Under a lithium cell's metal lid, one part must insulate the terminals, set their seals' squeeze, stop the 4 kg of electrode cores rising and screen the vent, in carbonate electrolyte at 0 to 45 °C for ten years. From the centre of the lid's underside, two posts stand at ±61.5 mm along the length, each with a 34 mm flange that presses up a rubber ring, 26 mm across and 2.25 mm thick, to be squeezed 25 to 35%; the lid has 4.3 mm pockets, 0.6 mm deep, at ±70 by ±24 mm, a 7 mm fill boss at -30 mm, and a central, round-ended 15 x 26 mm vent hole behind a burst disc. The cores' tops lie 10.65 mm down, taped connectors fill 24 to 74 mm either side, and a polypropylene sleeve, 170 x 66 mm inside, is heat-tacked round the edge; yearly need is 2,000,000.

The sleeve is heat-tacked on, which calls for the same plastic, so this is polypropylene. Injection moulding gives plate, pegs, feet and grille in one shot.

The plate is 1.6 mm thick because the post flanges stop on it: the ring goes from 2.25 to 1.6 mm, a squeeze of 29%. Its 29 mm holes leave 1.5 mm round each ring for bulging, and 2.2 mm of flange to bear on the plate. Four 4 mm pegs, 0.5 mm high, enter the lid's pockets without bottoming.

Four feet reach down 10.65 mm to the cores, two at the ends beyond the connectors and two between connectors and vent. They are hollow from above, with walls of about 1.6 mm and 1 degree of draft.

The grille is the floor of a basket 5 mm deep. Its seven slots, 3 x 18 mm, open 364 mm2, more than the vent hole. Sunk below the disc, the outer slots still pass gas.

The part in FreeCAD (millimetres):

```python
"""Lower insulator. Its top face, against the lid, is z = 0."""

import math

import FreeCAD as App
import Part
from FreeCAD import Vector

SHOULDER = 204.5
PITCH = 123
FILM = 0.1
PATCH_T = 0.3
WALL = 0.7
LID_T = 2
FIT = 0.15
LID_TOP = SHOULDER - PATCH_T - FILM
LID_Z = LID_TOP - LID_T
FILL_X = -30
WELL_BOSS_D = 7
DRAFT, ROOT_R = 1, 0.3  # mouldings
LINER_L, LINER_W, LINER_T, LINER_R, LINER_HOLE_D = 170, 66, 1.6, 2.5, 29
FOOT_L, BASKET_L, BASKET_W, BASKET_H = 5.6, 24, 40, 5
PAD_X, PAD_L, PAD_W = 18.5, 10, 50
PEG_D, PEG_H, PEG_GRID = 4, 0.5, (140, 48, 2, 2)
GRILLE_N, GRILLE_PITCH, GRILLE_W, GRILLE_L = 7, 5, 3, 18
CORE_H = 190
SPACER_T = 0.5
TAPE_T = 0.05
SPACER_Z = FILM + WALL
SLEEVE_Z = SPACER_Z + SPACER_T + FILM
CORE_Z = SLEEVE_Z + TAPE_T
CORE_TOP = CORE_Z + CORE_H
pierced = True


def rounded_rectangle(x, length, width, radius, z):
    """Wire of a rectangle with round corners, centred on (x, 0, z)."""
    a, b = length / 2 - radius, width / 2 - radius
    arcs = []
    for cx, cy, start in ((a, b, 0), (-a, b, 90), (-a, -b, 180), (a, -b, 270)):
        arcs.append([
            Vector(x + cx + radius * math.cos(math.radians(start + t)), cy + radius * math.sin(math.radians(start + t)), z)
            for t in (0, 45, 90)
        ])
    edges = []
    for i, points in enumerate(arcs):
        edges.append(Part.Arc(*points).toShape())
        edges.append(Part.LineSegment(points[2], arcs[(i + 1) % 4][0]).toShape())
    return Part.Wire(edges)


def drafted_block(x, length, width, radius, z, height):
    """Rounded block that goes down from z and narrows by the draft."""
    inset = height * math.tan(math.radians(DRAFT))
    top = rounded_rectangle(x, length, width, radius, z)
    bottom = rounded_rectangle(x, length - 2 * inset, width - 2 * inset, radius - inset, z - height)
    return Part.makeLoft([bottom, top], True, True)


foot_x, foot_h = (LINER_L - FOOT_L) / 2, LID_Z - CORE_TOP
feet = [(s * x, length, width, foot_h) for x, length, width in ((foot_x, FOOT_L, LINER_W), (PAD_X, PAD_L, PAD_W)) for s in (1, -1)]

plate = Part.Face(rounded_rectangle(0, LINER_L, LINER_W, LINER_R, -LINER_T)).extrude(Vector(0, 0, LINER_T))
solids, cuts = [], []
for x, length, width, depth in *feet, (0, BASKET_L, BASKET_W, BASKET_H):  # four feet on the cores, a basket under the vent
    height = depth - LINER_T
    solids.append(drafted_block(x, length, width, LINER_R, -LINER_T, height))
    pocket = drafted_block(x, length - 2 * LINER_T, width - 2 * LINER_T, LINER_R - LINER_T, 0, height)
    floor_edges = [e for e in pocket.Edges if abs(e.CenterOfMass.z + height) < 1e-3]
    cuts.append(pocket.makeFillet(ROOT_R, floor_edges))

# pegs that locate it on the lid
peg_top_r = PEG_D / 2 - PEG_H * math.tan(math.radians(DRAFT))
for i in range(PEG_GRID[2]):
    for j in range(PEG_GRID[3]):
        x = (i - (PEG_GRID[2] - 1) / 2) * PEG_GRID[0]
        y = (j - (PEG_GRID[3] - 1) / 2) * PEG_GRID[1]
        solids.append(Part.makeCone(PEG_D / 2, peg_top_r, PEG_H, Vector(x, y, 0)))

if pierced:
    for x in (-PITCH / 2, PITCH / 2):
        cuts.append(Part.makeCylinder(LINER_HOLE_D / 2, BASKET_H, Vector(x, 0, -BASKET_H)))
    cuts.append(Part.makeCylinder(WELL_BOSS_D / 2 + 2 * FIT, BASKET_H, Vector(FILL_X, 0, -BASKET_H)))
    a, r = (GRILLE_L - GRILLE_W) / 2, GRILLE_W / 2
    for i in range(GRILLE_N):
        y = (i - (GRILLE_N - 1) / 2) * GRILLE_PITCH
        slot = Part.Wire([
            Part.LineSegment(Vector(-a, y - r, -BASKET_H), Vector(a, y - r, -BASKET_H)).toShape(),
            Part.Arc(Vector(a, y - r, -BASKET_H), Vector(a + r, y, -BASKET_H), Vector(a, y + r, -BASKET_H)).toShape(),
            Part.LineSegment(Vector(a, y + r, -BASKET_H), Vector(-a, y + r, -BASKET_H)).toShape(),
            Part.Arc(Vector(-a, y + r, -BASKET_H), Vector(-a - r, y, -BASKET_H), Vector(-a, y - r, -BASKET_H)).toShape(),
        ])
        cuts.append(Part.Face(slot).extrude(Vector(0, 0, BASKET_H)))

liner = plate.multiFuse(solids).removeSplitter()
for tool in cuts:
    liner = liner.cut(tool)

result = liner.removeSplitter()
Part.show(result)
```
